A tow robot's drive wheel runs on two taper roller bearings, and this part holds them and the gearbox to the frame. Measure from the side plate's outer face, outward positive. The plate is 10 mm thick, with a 110 mm H7 seat and six M8 threads on a 172 mm circle. The gearbox's face lies at −5: it has a 67.94 mm pilot, 3 mm high, and holes for four M6 screws on a 96 mm circle. The bearings, 68 mm outside, lie at 12 to 31 and 37 to 56, and a 72 × 8 mm shaft seal at 57 to 65. The shaft's 155 mm flange begins at 66. The wheel brings 600 N down at 50, 330 N sideways at 172 mm radius, and 100 N m of gearbox reaction. Hub, gearbox and motor must come out together from outside. Yearly need: 300.

Everything here is concentric, so the part is turned and bored from both ends in 6061-T6.

One bore size, 67.975 mm, does two jobs: it grips both bearings' outer rings with 0.025 mm of interference, and its inner end centres the gearbox's pilot. A 6 mm rib between the bearings gives each ring a shoulder. The seal has its own 72 mm seat at the outer end.

The flange is 190 mm across and 10 mm thick, and bolts on from outside. On the 172 mm circle, screw heads of 13 mm start at 159 mm, clear of the shaft's 155 mm flange, so a key reaches them with the shaft in place.

The barrel is 92 mm outside. Wheel load and side force bend it with 600 × 0.05 + 330 × 0.172 = 87 N m. On a 92/68 mm tube that is under 2 MPa. The housing ends 1 mm short of the shaft's flange.

The four M6 holes for the gearbox are drilled 13 mm in, with 11 mm of thread; the screws reach 10 mm in. The holes reach out to 50.5 mm radius, 0.5 mm past the foot of the barrel, so at 15 mm, level with the flange's outer face, each would break out there. At 13 mm they stop 2 mm short of that face. Only 2 mm of drilling is left beyond the thread, so it is finished with a bottoming tap.

The part in CadQuery (millimetres):

```python
"""Hub housing. z runs outward from the gearbox's face, which lies 5 mm inside the side plate's outer face; HOUSING_X and SIDE_X count from the robot's centre plane."""

import cadquery as cq

HUB_BEARING = (40, 68, 19, 19, 14.5, 6.6, 22, -114.3, 126.16)  # 32008: bore, outside, width, inner and outer ring, roller, count, cone apex, roller station
CUP_FIT = 0.025
HUB_SEAL = (50, 72, 8)
HOUSING_X, HOUSING_L, HOUSING_D, HOUSING_SHOULDER = 198, 70, 92, (36, 42)
SEAT_D, HOUSING_FLANGE_D, HOUSING_FLANGE_T, HOUSING_CIRCLE = 110, 190, 10, 172  # the screws stand outside the axle's flange, so that a drive comes out from the side
GEARBOX_CIRCLE = 96
SIDE_T = 10
SIDE_X = 193
FRAME_HALF = SIDE_X + SIDE_T
HOUSING_THREAD = 11  # its drilling ends 2 short of the flange's outer face, as the holes reach past the barrel's foot
PITCH = {3: 0.5, 4: 0.7, 5: 0.8, 6: 1, 8: 1.25, 10: 1.5}
CLEAR = {3: 3.4, 4: 4.5, 5: 5.5, 6: 6.6, 8: 9, 10: 11}


def tapped(places, d, depth):
    """Blind threads up the places' z, drilled two pitches deeper."""
    threads = places.circle(d / 2).extrude(depth)
    drillings = places.circle((d - PITCH[d]) / 2).extrude(depth + 2 * PITCH[d])
    return threads.union(drillings)


def half_section(*points):
    """Half section of a round piece about z, from (diameter, z) corners."""
    return cq.Workplane("XZ").polyline([(d / 2, z) for d, z in points]).close()


spigot, bore, (low, high) = SEAT_D - 0.12, HUB_BEARING[1] - CUP_FIT, HOUSING_SHOULDER
flange, seal = FRAME_HALF - HOUSING_X, HOUSING_L - HUB_SEAL[2]

housing = half_section(
    (bore + 1.6, 0), (spigot - 2, 0), (spigot, 1), (spigot, flange), (HOUSING_FLANGE_D, flange), (HOUSING_FLANGE_D, flange + HOUSING_FLANGE_T),
    (HOUSING_D + 8, flange + HOUSING_FLANGE_T), (HOUSING_D, flange + HOUSING_FLANGE_T + 4), (HOUSING_D, HOUSING_L - 2), (HOUSING_D - 4, HOUSING_L),
    (HUB_SEAL[1] + 0.8, HOUSING_L), (HUB_SEAL[1], HOUSING_L - 1), (HUB_SEAL[1], seal), (bore + 1, seal), (bore, seal - 0.5),
    (bore, high), (bore - 7, high), (bore - 7, low), (bore, low), (bore, 0.8),
).revolve(360, (0, 0), (0, 1))

housing = housing.cut(
    cq.Workplane("XY").polarArray(HOUSING_CIRCLE / 2, 0, 360, 6).circle(CLEAR[8] / 2).extrude(HOUSING_L)
)
housing = housing.cut(
    tapped(cq.Workplane("XY").polarArray(GEARBOX_CIRCLE / 2, 0, 360, 4), 6, HOUSING_THREAD)
)

result = housing
```
